Close the back of a toy dart launcher, seat its springs and hold its trigger motor and switch.

Datum: the launcher's axis, level with two fixed posts' rear faces; lengths run backward.
- The posts are 11.4 mm off the axis, at 30° and 150°, for 2.2 mm screws driven from behind.
- Three springs, 6 mm outside and 5 mm inside, stand 8 mm off the axis at 90°, 210° and 330°. Cocked, they start at 0, are 10 mm long and push 4.9 N each. The plungers' stems reach 3 mm into them.
- The gearmotor is 12 by 10 by 24 mm with a 4 mm nose. Its 3 mm shaft, 10 mm long, points forward into a cam that ends at 9.8 mm and is 4.2 mm in radius. Peak torque is 0.15 N m. The housing behind stops it from backing out.
- The switch, 3 mm wide, lies at 270°, from 4.6 to 11 mm off the axis and from 1.4 to 10 mm back. It is glued.

We build 200,000 a year.

The cocked springs put the seat 10 mm behind the posts. So the cap is a 1.6 mm disc, 32 mm across, on two hollow feet 10 mm long. Screws go down inside the feet and clamp 1.5 mm floors on the posts. Moulded in ABS, all of this draws front to back.

Three pegs, 4.3 mm at the tip and 6 mm long, keep the springs upright and stay 1 mm short of the cocked plungers' stems. They are cored, so the disc doesn't sink behind them.

Behind the disc a cradle 8 mm high holds the gearbox. Its inner corners are rounded for strength and would foul a square gearbox. So it is made 0.3 mm larger all round, and six small beads touch instead. Beads 8 mm apart take the 0.15 N m with about 19 N each. A 4.1 mm hole centres the motor by its nose, in line with the cam.

In front, a 3.1 mm slot with its own walls holds the switch against the cam.

CAD program (build123d, mm):

```python
"""Launcher cap. Seats the three springs, and holds the gearmotor behind and the index switch in front.
The brief's datum, the posts' rear faces, lies at z = -56 (BLOCK_END); +z runs backward."""

import math
from build123d import *

WALL = 1.6
TOP = "XYZ"
PIN_DRAFT = 0.55
CORNER_R = 0.7
ROOT_R = 0.3
SMALL_HOLE = 2.4
BARREL_R, BARRELS, GAPS = 8, (90, 210, 330), (30, 150, 270)
GUN_SCREW_R = 11.4
BLOCK_END = -56
CAP_Z = -46
SPRING_PIN = (4.3, 6)
INDEX_BACK = 11
N20 = (12, 10, 24)  # width, flats, length of the gearmotor
CUT = Mode.SUBTRACT


def point(axes, a, b, c):
    """The point that has a, b and c on the three axes named."""
    return Vector(**dict(zip(axes, (a, b, c))))


def outline(points, axes, level, grow=0.0, r=0.0):
    """A closed outline at that level of the third axis, grown all round, with round corners (a third number: that corner's radius)."""
    flat = [Vector(p[0], p[1]) for p in points]
    way = math.copysign(1, sum(a.cross(b).Z for a, b in zip(flat, flat[1:] + flat[:1])))
    runs = [(b - a).normalized() for a, b in zip(flat, flat[1:] + flat[:1])]
    corners, at = [], lambda v: point(axes, v.X, v.Y, level)
    for k, p in enumerate(flat):
        a, b = runs[k - 1], runs[k]
        p = p + Vector(a.Y + b.Y, -a.X - b.X) * (way * grow / (1 + a.dot(b)))
        radius, turn = points[k][2] if len(points[k]) > 2 else r, math.acos(a.dot(b))
        if radius:
            radius = max(radius + grow * way * math.copysign(1, a.cross(b).Z), 0.2)
            back = radius * math.tan(turn / 2)
            corners.append([at(p - a * back), at(p + (b - a).normalized() * radius * (1 / math.cos(turn / 2) - 1)), at(p + b * back)])
        else:
            corners.append([at(p)])
    arcs = lambda c: [Edge.make_three_point_arc(*c)] if len(c) > 1 else []
    return Wire([e for c, d in zip(corners, corners[1:] + corners[:1]) for e in (*arcs(c), Edge.make_line(c[-1], d[0]))])


def side_face(a, b):
    """The face between two edges that lie one over the other: a plane, or part of a cone."""
    if a.geom_type == GeomType.LINE:
        return Face(Wire.make_polygon([a @ 0, a @ 1, b @ 1, b @ 0]))
    normal = (a @ 0 - a.arc_center).cross(a % 0).normalized()
    if (b.arc_center - a.arc_center).cross(normal).length > 1e-6:
        return Face.make_surface_from_curves(a, b)
    return Face.revolve(Edge.make_line(a @ 0, b @ 0), math.degrees(a.length / a.radius), Axis(a.arc_center, normal))


def between(first, second):
    """The solid between two outlines of as many edges."""
    return Solid(Shell([Face(first), *map(side_face, first.edges(), second.edges()), Face(second)])).fix()


def prism(points, axes, start, end, draft=1.0, r=0.0, grow=0.0):
    """An outline extruded along the third axis from start to end; it narrows by draft on the way."""
    if not draft:
        return Solid.extrude(Face(outline(points, axes, start, grow, r)), point(axes, 0, 0, end - start))
    less = abs(end - start) * math.tan(math.radians(draft))
    return between(outline(points, axes, start, grow, r), outline(points, axes, end, grow - less, r))


def rod(at, axes, start, end, d, draft=0.0, d_end=None):
    """A round pin along the third axis, d across at start."""
    plane = Plane(point(axes, *at, start), z_dir=point(axes, 0, 0, end - start))
    d_end = d_end or d - 2 * abs(end - start) * math.tan(math.radians(draft))
    return Solid.make_cone(d / 2, d_end / 2, abs(end - start), plane) if abs(d - d_end) > 1e-6 else Solid.make_cylinder(d / 2, abs(end - start), plane)


def turned(profile, at, axes, smooth=None):
    """A body of revolution about the third axis; profile: (radius, level). smooth: (first, last) of the points that lie on a curve."""
    points = [point(axes, at[0] + r, at[1], z) for r, z in profile]
    first, last = smooth or (0, 0)
    edges = [Edge.make_line(a, b) for k, (a, b) in enumerate(zip(points, points[1:] + points[:1])) if not first <= k < last]
    if smooth:
        edges.insert(first, Edge.make_spline(points[first:last + 1]))
    axis = Axis(point(axes, *at, 0), point(axes, 0, 0, 1))
    return Solid.revolve(Face(Wire(edges)), 360, axis).rotate(axis, 31)


def box(a0, a1, b0, b1):
    return [(a0, b0), (a1, b0), (a1, b1), (a0, b1)]


def polar(r, angle):
    return r * math.cos(math.radians(angle)), r * math.sin(math.radians(angle))


def spigot(at, axes, tip, root, d):
    """A drafted pin, d across at its tip, with its lead-in."""
    way, grow = math.copysign(1, root - tip), abs(root - tip) * math.tan(math.radians(PIN_DRAFT))
    return turned([(0, tip), (d / 2 - 0.4, tip), (d / 2, tip + way * 0.5), (d / 2 + grow, root), (0, root)], at, axes)


def round_floor(core, up, r=CORNER_R):
    """A flat-topped core with a radius round its top: the corners of the floor that it forms."""
    return core.fillet(r, core.faces().sort_by(Axis((0, 0, 0), up))[-1].edges())


BORES, GUN_BOSSES = [polar(BARREL_R, a) for a in BARRELS], [polar(GUN_SCREW_R, a) for a in GAPS]

w, t, floor, bead = N20[0] / 2, N20[1] / 2, CAP_Z + WALL, 1.2
cradle, off = box(-w, w, -t, t), bead / 2 + 0.03
with BuildPart() as cap:
    roots = lambda z: cap.edges(Select.LAST).filter_by_position(Axis.Z, z - 0.01, z + 0.01)
    add(rod((0, 0), TOP, CAP_Z, floor, 32))
    add([spigot(at, TOP, CAP_Z - SPRING_PIN[1], CAP_Z, SPRING_PIN[0]) for at in BORES])
    fillet(roots(CAP_Z), ROOT_R)
    add([rod(at, TOP, CAP_Z, BLOCK_END, 7.2, PIN_DRAFT) for at in GUN_BOSSES[:2]])
    fillet(roots(CAP_Z), CORNER_R)
    add(prism(box(-2.8, 2.8, -INDEX_BACK - 1.3, -5), TOP, CAP_Z, CAP_Z - 6, PIN_DRAFT))
    fillet(roots(CAP_Z).sort_by(Axis.Y)[:-1], CORNER_R)  # not toward the cam
    add(prism(cradle, TOP, floor, floor + 8, PIN_DRAFT, 0.4, ROOT_R + 1.25))
    fillet(roots(floor), CORNER_R)
    add([round_floor(prism(cradle, TOP, floor, CAP_Z + 12, -PIN_DRAFT, 0.4, ROOT_R), (0, 0, -1), ROOT_R), rod((0, 0), TOP, CAP_Z - 1, CAP_Z + 2, 4.1)], mode=CUT)
    add([rod((s * x, s * y), TOP, floor, floor + 7, bead, PIN_DRAFT) for x, y in ((-4, t + off), (4, t + off), (w + off, 0)) for s in (1, -1)])  # beads hold the square gearbox clear of the round corners
    add(prism(box(-1.55, 1.55, -INDEX_BACK, -4), TOP, CAP_Z, CAP_Z - 7, -PIN_DRAFT), mode=CUT)
    add([*(rod(at, TOP, CAP_Z - SPRING_PIN[1], CAP_Z - 0.1, 1.8, PIN_DRAFT) for at in BORES), *(rod(at, TOP, BLOCK_END + 1.5, CAP_Z + 12, 4.5, -PIN_DRAFT) for at in GUN_BOSSES[:2]), *(rod(at, TOP, BLOCK_END, CAP_Z, SMALL_HOLE) for at in GUN_BOSSES[:2])], mode=CUT)

result = cap.part
```
